We need the half-floor of a small rover's chassis, 240 a year. Datum: the chassis centre, x across, y towards this half's end, z up.

It lies between two side plates 200 mm apart. Each has M3 clearance holes at y 11 and 78.5 (z -26) and y 114.7 (z -16.4), and a ledge at z -28.5, with gaps there: 5.9 mm wide at y 78.5, from y 0 to 15, and beyond y 111. The underside is at z -30 and rises at the end in a 30 mm radius about y 94.5. A second half-floor meets it at y = 0.

The cover above, also 240 a year, mirrors this outline. Its nose ends at z -7.6, with a lip behind it, at 28.2 mm radius, down to z -10.6.

Two M3 screws hold a battery strap at x ±91.5, y 36. Half of a 1.05 kg pack rests here. A knock on a wheel pulls a plate outwards with 76 N. Dry rooms.

The outline is constant across the rover and the end screws run along it, so this is an extrusion in 6063-T6 with the screw ports in its section. The cover has the mirrored outline in equal number, so one die can serve both: I turn the section over and mill its nose down to z -8.0. That removes the lip, which only the cover needs, and leaves a 0.4 mm seam.

The wall is 1.4 mm, so its inside lies 0.1 mm off the plates' ledge. Three ports, 5.6 mm across with a 2.5 mm core, meet the plates' holes. Each is tapped M3 for 10 mm at both ends; 76 N over three screws is light work. A slit of 1.25 mm keeps each port open, so the die needs no closed core there.

The ends are faced to 200 mm. Two 3.4 mm holes take the strap screws. The piece is tumbled and black anodised.

The model, in build123d:

```python
"""Floor shell. The extrusion turned over, with its nose milled down to the seam."""

import math
from functools import cache
from build123d import *

BODY_W = 200
NOSE_R = 30
NOSE_Y = 94.5
WALL = 1.4
SEAM_GAP = 0.4
SEAM_Z = 7.8  # the nose seam, below the middle
COVER_PLAY = 0.1  # the covers are faced so much shorter than the floor
FLANGE_H = 4.5
LIP_T, LIP_H = 1.4, 3  # the cover's lip behind the nose seam
PORT_DEPTH = 4
PORT_D, PORT_CORE, PORT_SLIT, PORT_TAP, PORT_MOUTH = 5.6, 2.5, 1.25, 10, 3.6  # M3 screw ports
PORTS_Y = (11, 78.5)
NOSE_PORT_ANGLE = 39
CLEAR = {2: 2.2, 2.5: 2.7, 3: 3.4, 4: 4.5, 5: 5.5, 6: 6.2, 8: 8.2, 12: 12.2}
STRAP_Y = 36
STRAP_HOLE_X = 91.5
UP = (Align.CENTER, Align.CENTER, Align.MIN)
BOTH = (1, -1)
CUT = Mode.SUBTRACT


def polar(r, angle):
    return r * math.cos(math.radians(angle)), r * math.sin(math.radians(angle))


def outline(points):
    """A closed polygon, as a face whose normal points up."""
    area = sum(a[0] * b[1] - b[0] * a[1] for a, b in zip(points, [*points[1:], points[0]]))
    return Face(Wire.make_polygon(points if area > 0 else points[::-1]))


def turned(*points):
    """A solid of revolution about z through (radius, z)."""
    return Solid.revolve(Plane.XZ * outline(points), 360, Axis.Z)


def ports(level):
    """Screw ports of a cover (level 1) or a floor shell (-1): y, z and the way that their slit opens."""
    y, z = polar(NOSE_R - PORT_DEPTH, level * NOSE_PORT_ANGLE)
    return [*((flat, level * (NOSE_R - PORT_DEPTH), -90 * level) for flat in PORTS_Y), (NOSE_Y + y, z, 180 + level * NOSE_PORT_ANGLE)]


def nose_band(r0, r1, z0, z1):
    with BuildSketch() as band:
        with Locations((NOSE_Y, 0)):
            Circle(r1)
            Circle(r0, mode=CUT)
        with Locations((NOSE_Y, (z0 + z1) / 2)):
            Rectangle(2 * r1, abs(z1 - z0), align=(Align.MIN, Align.CENTER), mode=Mode.INTERSECT)
    return band.sketch


@cache
def shell_section(level):
    """The one section of the die, as it lies in a cover (level 1) or, turned over, in a floor shell (-1)."""
    inner, edge = NOSE_R - WALL, SEAM_GAP / 2 - SEAM_Z
    lip = inner - SEAM_GAP - LIP_T
    bands = [nose_band(r0, r1, level * z0, level * z1) for r0, r1, z0, z1 in
             ((inner, NOSE_R, edge, NOSE_R + 1), (lip, inner + WALL / 2, edge, edge + LIP_H), (lip, lip + LIP_T, edge - LIP_H, edge + LIP_H))]
    with BuildSketch() as section:
        add(bands)
        with Locations((SEAM_GAP / 2, level * NOSE_R)):
            corner = (Align.MIN, Align.MAX if level > 0 else Align.MIN)
            Rectangle(NOSE_Y - SEAM_GAP / 2, WALL, align=corner)
            Rectangle(WALL, FLANGE_H, align=corner)
        for y, z, way in ports(level):
            with Locations(Location((y, z), way)):
                Circle(PORT_D / 2)
                Rectangle(PORT_DEPTH - WALL / 2, PORT_D, align=(Align.MAX, Align.CENTER))
                Circle(PORT_CORE / 2, mode=CUT)
                Rectangle(PORT_D / 2, PORT_SLIT, align=(Align.MIN, Align.CENTER), mode=CUT)
    return section.sketch


def shell_length(level):
    return BODY_W - COVER_PLAY if level > 0 else BODY_W


def shell(level, side):
    """A length of extrusion with its ports countersunk and tapped at both ends; its nose points to side * y."""
    half = shell_length(level) / 2
    thread_room = turned((0, 0), (PORT_MOUTH / 2, 0), (1.5, PORT_MOUTH / 2 - 1.5), (1.5, PORT_TAP), (0, PORT_TAP))
    with BuildPart() as part:
        with BuildSketch(Plane(origin=(0, 0, 0), x_dir=(0, side, 0), z_dir=(side, 0, 0))):
            add(shell_section(level))
        extrude(amount=half, both=True)
        with Locations([Pos(end * half, side * y, z) * Rot(0, -90 * end, 0) for end in BOTH for y, z, _ in ports(level)]):
            add(thread_room, mode=CUT)
    return part.part


FLOOR_EDGE = -SEAM_Z - SEAM_GAP / 2

with BuildPart() as part:
    add(shell(-1, 1))
    split(bisect_by=Plane.XY.offset(FLOOR_EDGE), keep=Keep.BOTTOM)
    with Locations([(s * STRAP_HOLE_X, STRAP_Y, -NOSE_R) for s in BOTH]):
        Cylinder(CLEAR[3] / 2, WALL, align=UP, mode=CUT)

result = part.part
```
